This three-phase, four-pole winding makes the field of a 0.37 kW motor at 165 V in delta, 300 Hz and 4.1 A per line, continuously, within 130 °C. It fills a core 90 mm long with 24 lined slots of about 30 mm² before lining, 1.5 mm wide at the mouth, with 1.8 mm teeth and a 3.5 mm yoke that may carry 1.5 T. From the core's middle, the coil ends may reach 74 mm along the shaft, between sleeves 34.5 mm across outside and 53.5 mm inside; six leads are joined at the rear end under 3 mm sleeving, 15 mm long, and run round the coil end to one exit 47 mm from the middle. The yearly need is 3,000.

Voltage and iron set the turns. With 144 turns per phase the flux per pole is 165 / (4.44 × 300 × 144 × 0.966) = 0.89 mWb, which keeps yoke and teeth within 1.5 T. That makes 36 conductors in each slot.

The wire is 0.67 mm enamelled copper. It fills about 0.42 of the slot and carries 2.37 A per phase, or 6.7 A/mm². Twelve coils in one layer, in concentric pairs, are wound on formers and drawn in through the mouths.

The ends are pressed to rings between radii of 17.3 and 26.5 mm, with tips 71 mm from the middle. Next to the core each ring is necked to a radius of 23.5 mm, and at the rear this leaves 3 mm for the leads. Six beds, 60° apart, take the sleeved joints. Narrow gaps between the six coil groups take insulating leaves.

The part in CadQuery (millimetres):

```python
"""Winding. All three phases: twelve coils in one layer, their ends formed to rings between the sleeves."""

from math import cos, radians, sqrt, tan
import cadquery as cq

EXIT_TURN = 22.5
CORE_L = 90
SLOTS = 24
TOOTH = 1.8
SLOT_IN = 16.6
SLOT_OUT = 25
SLOT_R = 0.9
LINER_T, LINER_L = 0.15, CORE_L + 4
WEDGE_T, WEDGE_LEG, WEDGE_R = 0.19, 3, 0.5
WIRE = 0.67
SLEEVE_D = 55
INNER_SLEEVE_D = 34.5
SLEEVE_T = 0.75
TAPE_Z, TAPE_W, TAPE_T, VARNISH = 53, 15, 0.2, 0.05
HEAD_IN, HEAD_OUT = INNER_SLEEVE_D / 2 + VARNISH, SLEEVE_D / 2 - SLEEVE_T - VARNISH - TAPE_T
HEAD_START, HEAD_END, TIP = LINER_L / 2 + 0.5, 69, 71
GROUPS, ARCH_R, ARCH_Y = 6, 50, -2  # coil groups that overlap round each end
STRANDS, STRAND_H = 6, 0.15  # a ridge for each two wires
JOINT_D = 3
JOINT_R, JOINT_Z = HEAD_OUT - JOINT_D / 2, TAPE_Z + TAPE_W / 2
JOINTS = dict(zip(("U1", "V1", "W1", "U2", "V2", "W2"), range(-150, 180, 360 // GROUPS)))  # degrees from the lead exit
NECK_R = HEAD_OUT - JOINT_D  # the leads lie round this neck of the end winding, between core and tape
SEP_X = INNER_SLEEVE_D / 2
SEP_T = 0.3
SEP_H = TIP - HEAD_START


def slot_width(r, inset):
    half = radians(180 / SLOTS)
    return 2 * r * tan(half) - (TOOTH + 2 * inset) / cos(half)


JOINT_PLACES = [
    cq.Location((0, 0, 0), (0, 0, 1), -EXIT_TURN - turn) * cq.Location((0, JOINT_R, -JOINT_Z))
    for turn in JOINTS.values()
]


def slot_coil():
    """The wires in one slot: they fill the liner, and narrow between the legs of the wedge."""
    leg_end = SLOT_IN + WEDGE_LEG
    flank = [
        (r, slot_width(r, inset) / 2)
        for r, inset in (
            (SLOT_OUT - LINER_T, LINER_T),
            (leg_end, LINER_T),
            (leg_end, LINER_T + WEDGE_T),
            (SLOT_IN + WEDGE_T, LINER_T + WEDGE_T),
        )
    ]
    return (
        cq.Workplane("XY", origin=(0, 0, -HEAD_START))
        .polyline(flank + [(r, -y) for r, y in reversed(flank)])
        .close()
        .extrude(2 * HEAD_START)
        .edges("|Z and >X")
        .fillet(SLOT_R - LINER_T)
        .edges("|Z and <X")
        .fillet(WEDGE_R - WEDGE_T)
    )


def coil_crown():
    """The wires of one coil group, where they arch over the tip of the end winding."""
    strand = (HEAD_OUT - HEAD_IN - 2 * SEP_T) / STRANDS
    start = HEAD_IN + SEP_T
    profile = cq.Workplane("XZ", origin=(0, ARCH_Y, 0)).moveTo(start, TIP - STRAND_H)
    for i in range(STRANDS):
        profile = profile.threePointArc(
            (start + (i + 0.5) * strand, TIP), (start + (i + 1) * strand, TIP - STRAND_H)
        )
    arch = (
        profile.lineTo(start + STRANDS * strand, HEAD_START)
        .lineTo(start, HEAD_START)
        .close()
        .revolve(360, (0, TIP - ARCH_R, 0), (1, TIP - ARCH_R, 0))
    )
    above = cq.Workplane("XY", origin=(0, 0, HEAD_END)).circle(HEAD_OUT - SEP_T / 2).extrude(TIP)
    next_group = (
        cq.Workplane("XY")
        .box(TIP, 2 * TIP, 2 * TIP, centered=(False, True, True))
        .translate((SEP_X, 0, 0))
        .rotate((0, 0, 0), (0, 0, 1), 360 / GROUPS)
    )
    return arch.intersect(above).cut(next_group)


coil, crown = slot_coil(), coil_crown()

pocket = sqrt(2 * WIRE * SEP_X)  # too narrow for a wire, between separator and inner sleeve
separator = (
    cq.Workplane("XY", origin=(0, 0, HEAD_START))
    .polyline([(SEP_T, 0), (-WIRE, 0), (-WIRE, -pocket), (0, -pocket), (0, -HEAD_OUT), (SEP_T, -HEAD_OUT)])
    .close()
    .extrude(SEP_H)
)
separators = (
    cq.Workplane("XY")
    .polarArray(SEP_X, 0, 360, GROUPS)
    .eachpoint(lambda loc: separator.val().moved(loc))
)
head = (
    cq.Workplane("XZ")
    .polyline([(HEAD_IN, HEAD_START), (NECK_R, HEAD_START), (NECK_R, TAPE_Z), (HEAD_OUT, TAPE_Z),
               (HEAD_OUT, HEAD_END), (HEAD_IN, HEAD_END)])
    .close()
    .revolve(360, (0, 0, 0), (0, 1, 0))
    .cut(separators)
)
for i in range(GROUPS):
    head = head.union(crown.rotate((0, 0, 0), (0, 0, 1), i * 360 / GROUPS))

coils = (
    cq.Workplane("XY")
    .polarArray(0, 180 / SLOTS, 360, SLOTS)
    .eachpoint(lambda loc: coil.val().moved(loc))
)
winding = head.union(head.rotate((0, 0, 0), (0, 1, 0), 180)).union(coils)

# beds of the joint sleeves
bed = (
    cq.Workplane("XY", origin=(0, 0, -TAPE_W / 2))
    .center(0, JOINT_D / 2)
    .slot2D(2 * JOINT_D, JOINT_D, 90)
    .extrude(TAPE_W)
)
# the phases' tails
tail = cq.Workplane("XY", origin=(0, 0, -TAPE_W / 2)).circle(WIRE / 2).extrude(TAPE_W / 2)
for place in JOINT_PLACES:
    winding = winding.cut(bed.val().moved(place)).union(tail.val().moved(place))

result = winding
```
